- Job: the upper half of a geared elbow hinge on a prosthetic arm. It ties the joint to a cuff on the upper arm.
- Datum: the upper pivot's centre, on the bar's inner face.
- Pivot: a bronze bush, 6.96 mm outside and 3.2 mm long, clamped between two link plates. The bar must turn freely on it.
- Mating gear: module 1, 14 teeth on the full circle, 20 degrees, centre 14 mm away.
- Motion: 67.5 degrees on the links. With the arm straight, the line of centres leans 7 degrees from the bar. The bar itself must stop the joint at both ends, under plates whose edges lie 8.25 mm from that line.
- Cuff: flat outer face 6 mm inboard of the datum, with 4 mm rivets 55 and 93 mm from the pivot.
- Load: 50 N across the straight arm, 430 mm beyond the gears' pitch point; 110 N of straight pull.
- Sweat and rain. 200 a year.

The stop decides this bar. 50 N at 430 mm is 21.5 N m, and under the plates the heel has only about 5 mm of mean lever, so it takes 4.3 kN. On a face 3 mm thick that reaches about 470 MPa at the outer edge. Soft stainless would yield, so I use 420 hardened to 40 HRC.

The blank is laser-cut, 16 × 3 mm, then bent, and the teeth are milled. Only the teeth that mesh within 67.5 degrees are cut. Flat faces on either side of them stop the straight and the bent arm. The bore is 7 mm, and the 3 mm thickness leaves 0.1 mm beside the bar at each end of the bush.

Two 14-degree bends of 6 mm radius bring the shank 6 mm inboard, flat on the cuff. They start 17 mm from the pivot and are finished well before the first rivet. The rivet holes are 4.1 mm, and the round end lies 121 mm from the pivot. Bending at the first rivet is only about 195 MPa.

The model, in CadQuery:

```python
"""Outer upper bar."""

import math
import cadquery as cq

FULL_FLEX = 135
LINK_LEAN = 7
MODULE, TEETH, PRESSURE_ANGLE, BACKLASH = 1, 14, 20, 0.16
CENTRES = MODULE * TEETH
HEEL = 7  # length of the face that stops the straight arm, out to the bar's edge
BAR_W = 16
BAR_T = 3
BAR_Z = 47
BAR_BEND_R = 6
UPPER_LENGTH, JOGGLE_AT, JOGGLE_ANGLE = 121, 17, 14
BAR_RIVETS = (55, 93)
RIVET_HOLE = 4.1
BUSH_D = 7
CUFF_HALF = 41


def polar(radius, degrees):
    return cq.Vector(radius * math.cos(math.radians(degrees)), radius * math.sin(math.radians(degrees)), 0)


def tooth_gap():
    """One involute gap, about +X, with a full round root."""
    pitch_r, alpha = CENTRES / 2, math.radians(PRESSURE_ANGLE)
    base_r, root_r = pitch_r * math.cos(alpha), pitch_r - 1.25 * MODULE

    def flank(r):
        roll = math.acos(base_r / r)
        half = (math.pi * MODULE + BACKLASH) / (4 * pitch_r) + math.tan(roll) - roll - math.tan(alpha) + alpha
        return polar(r, math.degrees(half))

    inner, middle, outer = [flank(r) for r in (base_r, pitch_r + 0.2 * MODULE, pitch_r + 1.15 * MODULE)]
    round_r = inner.y
    return (
        cq.Workplane("XY")
        .moveTo(root_r + round_r, round_r)
        .lineTo(inner.x, inner.y)
        .threePointArc((middle.x, middle.y), (outer.x, outer.y))
        .lineTo(pitch_r + 2 * MODULE, 0)
        .lineTo(outer.x, -outer.y)
        .threePointArc((middle.x, -middle.y), (inner.x, -inner.y))
        .lineTo(root_r + round_r, -round_r)
        .threePointArc((root_r, 0), (root_r + round_r, round_r))
        .close()
        .extrude(BAR_T)
    )


def bar_head(reach):
    """The toothed end of a bar, out to reach along its shank; flat faces beside the teeth stop the straight and the bent arm."""
    pitch_r, step = CENTRES / 2, 180 / TEETH
    straight = 180 + LINK_LEAN
    bent = straight - FULL_FLEX / 2
    first_gap = (straight + bent) / 2 - 2.5 * step
    heel = polar(pitch_r, straight) + polar(HEEL, straight + 90)
    shoulder = (pitch_r - BAR_W / 2 * math.sin(math.radians(bent))) / math.cos(math.radians(bent))
    flat_end, stop_end = polar(pitch_r, bent), polar(pitch_r, straight)
    head = (
        cq.Workplane("XY")
        .polyline([(reach, -BAR_W / 2), (reach, BAR_W / 2), (shoulder, BAR_W / 2), (flat_end.x, flat_end.y),
                   (stop_end.x, stop_end.y), (heel.x, heel.y), (heel.x + 2.5, -BAR_W / 2)])
        .close()
        .extrude(BAR_T)
    )
    rim = [polar(pitch_r + MODULE, first_gap + turn * step) for turn in (0, 3, 6)]
    teeth = (
        cq.Workplane("XY")
        .lineTo(rim[0].x, rim[0].y)
        .threePointArc((rim[1].x, rim[1].y), (rim[2].x, rim[2].y))
        .close()
        .extrude(BAR_T)
    )
    head = head.union(teeth)
    gap = tooth_gap()
    for i in range(4):
        head = head.cut(gap.rotate((0, 0, 0), (0, 0, 1), first_gap + 2 * i * step))
    return head.mirror("XZ")


JOGGLE = BAR_Z - CUFF_HALF
JOGGLE_SPAN = (2 * BAR_BEND_R + BAR_T) * (1 - math.cos(math.radians(JOGGLE_ANGLE)))
JOGGLE_RUN = (JOGGLE - JOGGLE_SPAN) / math.sin(math.radians(JOGGLE_ANGLE))
JOGGLE_END = JOGGLE_AT + (2 * BAR_BEND_R + BAR_T) * math.sin(math.radians(JOGGLE_ANGLE)) + JOGGLE_RUN * math.cos(math.radians(JOGGLE_ANGLE))


def down(radius, angle):
    """A point of the first bend, in the bar's side view."""
    a = math.radians(angle)
    return JOGGLE_AT + radius * math.sin(a), -BAR_BEND_R + radius * math.cos(a)


def level(radius, angle):
    """A point of the second bend, in the bar's side view."""
    a = math.radians(angle)
    return JOGGLE_END - radius * math.sin(a), -JOGGLE + BAR_T + BAR_BEND_R - radius * math.cos(a)


inside, outside = BAR_BEND_R, BAR_BEND_R + BAR_T
joggle = (
    cq.Workplane("XZ")
    .moveTo(*down(inside, 0))
    .threePointArc(down(inside, JOGGLE_ANGLE / 2), down(inside, JOGGLE_ANGLE))
    .lineTo(*level(outside, JOGGLE_ANGLE))
    .threePointArc(level(outside, JOGGLE_ANGLE / 2), level(outside, 0))
    .lineTo(*level(inside, 0))
    .threePointArc(level(inside, JOGGLE_ANGLE / 2), level(inside, JOGGLE_ANGLE))
    .lineTo(*down(outside, JOGGLE_ANGLE))
    .threePointArc(down(outside, JOGGLE_ANGLE / 2), down(outside, 0))
    .close()
    .extrude(BAR_W / 2, both=True)
)

shank = (
    cq.Workplane("XY", origin=(0, 0, -JOGGLE))
    .moveTo(JOGGLE_END, -BAR_W / 2)
    .lineTo(UPPER_LENGTH - BAR_W / 2, -BAR_W / 2)
    .threePointArc((UPPER_LENGTH, 0), (UPPER_LENGTH - BAR_W / 2, BAR_W / 2))
    .lineTo(JOGGLE_END, BAR_W / 2)
    .close()
    .pushPoints([(x, 0) for x in BAR_RIVETS])
    .circle(RIVET_HOLE / 2)
    .extrude(BAR_T)
)

bush_hole = cq.Workplane("XY").circle(BUSH_D / 2).extrude(BAR_T)

result = bar_head(JOGGLE_AT).union(joggle).union(shank).cut(bush_hole)
```
